Twelve disc springs, 40 mm in diameter, sit preloaded in a steel cup at the foot of a circuit breaker's contact rod, and a retainer must close the cup's mouth once they have gone in from below. The cup is 48 mm outside and 40.5 mm inside; measured upward from its lower rim, the retainer has to stop the 40 mm collar of a plunger at 8 mm, while the plunger's shank, 31.92 mm across, slides through and is guided by it. At every closing the collar lifts 3.5 mm away as the spring force rises to 2,400 N, and at every opening it strikes back and pulls the contacts apart, 20,000 times; assembly can reach the retainer only from below, round the plunger, and 6,000 are made a year.

Closing the cup also means squeezing the springs to their preload, and a screwed ring does both in one movement. I turn it from C45 tube and zinc-plate it.

The thread is M42 × 1.5. Its crests in the cup stand at about 40.4 mm, so the 40 mm springs and collar still pass, and the cup keeps 3 mm of wall outside it. The ring is 8 mm thick, which brings its top to the collar's stop and its underside level with the rim. Even the full 2,400 N puts only about 5 MPa of shear on the thread, taking half of π × 40.4 × 8 mm as metal; the rest is reserve for the opening blows.

The 32 mm bore leaves the plunger 0.04 mm a side and guides it over the ring's full thickness. With the plunger filling the middle, no key fits there, so two holes of 2.5 mm, 3 mm deep and 36.4 mm apart, take a pin spanner from below.

The thread alone wouldn't hold the ring: it seats on no shoulder, and each closing lifts the collar off and leaves the thread slack for the next opening blow to turn. Every turn back would lower the collar's stop by 1.5 mm and ease the springs' preload. I therefore lock the ring with threadlocker, put on its cleaned thread and kept clear of the bore, where it would bind the plunger. It sets with the ring's underside level with the rim, before the breaker is first worked.

The part in CadQuery (millimetres):

```python
"""Cup ring. z runs upward from the plunger's pin; the cup's lower rim is at z = 22."""

import cadquery as cq

COLLAR_Z = 30
PLUNGER_D = 32
RING_THREAD = (42, 1.5)  # set with threadlocker, as the ring seats on no shoulder
RING_L = 8
RING_HOLES = (2.5, 18.2, 3)

hole_d, hole_y, hole_depth = RING_HOLES

result = (
    cq.Workplane("XY", origin=(0, 0, COLLAR_Z - RING_L))
    .circle(RING_THREAD[0] / 2)
    .extrude(RING_L)
    .edges("%CIRCLE")
    .chamfer(0.5)
    .faces(">Z")
    .workplane()
    .hole(PLUNGER_D)
    .faces("<Z")
    .workplane()
    .pushPoints([(0, -hole_y), (0, hole_y)])
    .hole(hole_d, hole_depth)
)
```
